The last pinion of a small servo drives its output gear and takes the highest tooth load in the train. z = 0 is its lower thrust face.

- Turns on a fixed hardened pin of 1.0 mm, with at least 0.03 mm of play once finished; hardening and pressing take up to 0.01 off the bore.
- Carries a hardened steel wheel, 1.2 mm thick, bore ground to 3.0 mm, from z 0.1 to 1.3. This wheel brings in 0.104 N m at stall.
- Drives a gear of 29 teeth at 29 : 9, module 0.3, 20 degrees, shift -0.5, centre distance 5.7 mm, at z 1.55 to 3.95, with 70 N on the teeth.
- A smaller gear's collar lies just below z 0; the cover's thrust face is at z 4.25.
- About 900 rpm, reversing, greased.

Yearly need: 30,000.

Seventy newtons on 9 small teeth calls for hardened steel: 42CrMo4, turned, hobbed and hardened.

The main choice is how it holds its wheel. A plain spigot would have to lie under the 2.25 root circle, and would need about 95 N of friction at a radius of 1.1 mm to pass 0.104 N m. Instead the teeth run on through the wheel, and their tips are ground to 3.025 for the 3.0 bore. At 1.5 mm radius, 69 N is enough. The full teeth above form the shoulder, and the hob cuts the whole length in one pass.

The teeth above the wheel are 2.75 long and overlap the 2.4 face of the output gear at both ends. The bore is 1.04, which leaves 0.6 mm of steel under the roots. A plain 1.9 collar, 0.1 high at each end, takes the thrust.

The model, in CadQuery:

```python
"""Final pinion. Its teeth run on through the wheel, where their tips are ground down to a spigot; a plain collar at each end"""

import math
import cadquery as cq

MODULE = 0.3
FINAL_TEETH = 9
SHIFT = 0.5                                         # pinions plus, wheels minus
BACKLASH = 0.006
TOPPING = 0.05                                      # taken off the pinions' tips, to leave a land
PIN_D = 1.0
WHEEL_PRESS = 0.025                                 # interference of the wheels on their pinions
GEAR_PLAY = 0.03                                    # least running play in a pinion, once it is hardened and its wheel is pressed on
PIN_CLOSURE = 0.01
PIN_BORE = PIN_D + GEAR_PLAY + PIN_CLOSURE
GEAR_CHAMFER, TOOTH_CHAMFER = 0.1, 0.15
THIRD_BORE, FINAL_COLLAR_D = 3.0, 1.9               # the hardened wheel's ground bore sits on the tips of its pinion's teeth
THIRD_FACE = 1.2
FINAL_PINION_FACE = 2.75
PROUD = 0.1                                         # height of the plain collars, whose ends are the gear's thrust faces


def polar(r, degrees):
    return r * math.cos(math.radians(degrees)), r * math.sin(math.radians(degrees))


def tip_diameter(teeth, shift):
    return MODULE * (teeth + 2 + 2 * shift) - 2 * TOPPING * (shift > 0)


def root_diameter(teeth, shift):
    return MODULE * (teeth - 2.5 + 2 * shift)


def tooth_form(workplane, teeth, shift, backlash=BACKLASH):
    """Outline of 20 degree involute teeth with round roots, one of them on +X."""
    pressure, pitch, step = math.radians(20), MODULE * teeth / 2, 360 / teeth
    base, tip, root = pitch * math.cos(pressure), tip_diameter(teeth, shift) / 2, root_diameter(teeth, shift) / 2
    thickness = MODULE * (math.pi / 2 + 2 * shift * math.tan(pressure)) - backlash
    involute = lambda a: math.tan(a) - a
    half = lambda r: math.degrees(thickness / (2 * pitch) + involute(pressure) - involute(math.acos(min(base / r, 1))))
    flank = [base + (tip - base) * (k / 4) ** 2 for k in range(5)]
    form = workplane.moveTo(*polar(base, -half(base)))
    for at in (k * step for k in range(teeth)):
        rise = [polar(r, at - half(r)) for r in flank]
        fall = [polar(r, at + half(r)) for r in reversed(flank)]
        form = (
            form.threePointArc(rise[1], rise[2])
            .threePointArc(rise[3], rise[4])
            .threePointArc(polar(tip, at), fall[0])
            .threePointArc(fall[1], fall[2])
            .threePointArc(fall[3], fall[4])
            .threePointArc(polar(root, at + step / 2), polar(base, at + step - half(base)))
        )
    return form.close()


def corner_cut(d, z, size):
    """Turned chamfer on the upper end of teeth or splines."""
    return (
        cq.Workplane("XZ")
        .polyline([(d / 2 - size, z), (d / 2 + size, z - 2 * size), (d / 2 + size, z)])
        .close()
        .revolve(360, (0, 0, 0), (0, 1, 0))
    )


tip, spigot, shoulder = tip_diameter(FINAL_TEETH, SHIFT), THIRD_BORE + WHEEL_PRESS, PROUD + THIRD_FACE
top = shoulder + FINAL_PINION_FACE

teeth = tooth_form(cq.Workplane("XY", origin=(0, 0, PROUD)), FINAL_TEETH, SHIFT).extrude(top - PROUD)
spigot_cut = (
    cq.Workplane("XZ")
    .polyline([(spigot / 2 - GEAR_CHAMFER, PROUD), (tip, PROUD), (tip, shoulder), (spigot / 2, shoulder), (spigot / 2, PROUD + GEAR_CHAMFER)])
    .close()
    .revolve(360, (0, 0, 0), (0, 1, 0))
)
collars = cq.Workplane("XY").circle(FINAL_COLLAR_D / 2).extrude(top + PROUD)

result = (
    teeth.cut(spigot_cut)
    .cut(corner_cut(tip, top, TOOTH_CHAMFER))
    .union(collars)
    .faces(">Z")
    .workplane()
    .cskHole(PIN_BORE, PIN_BORE + 2 * GEAR_CHAMFER, 90)
)
```
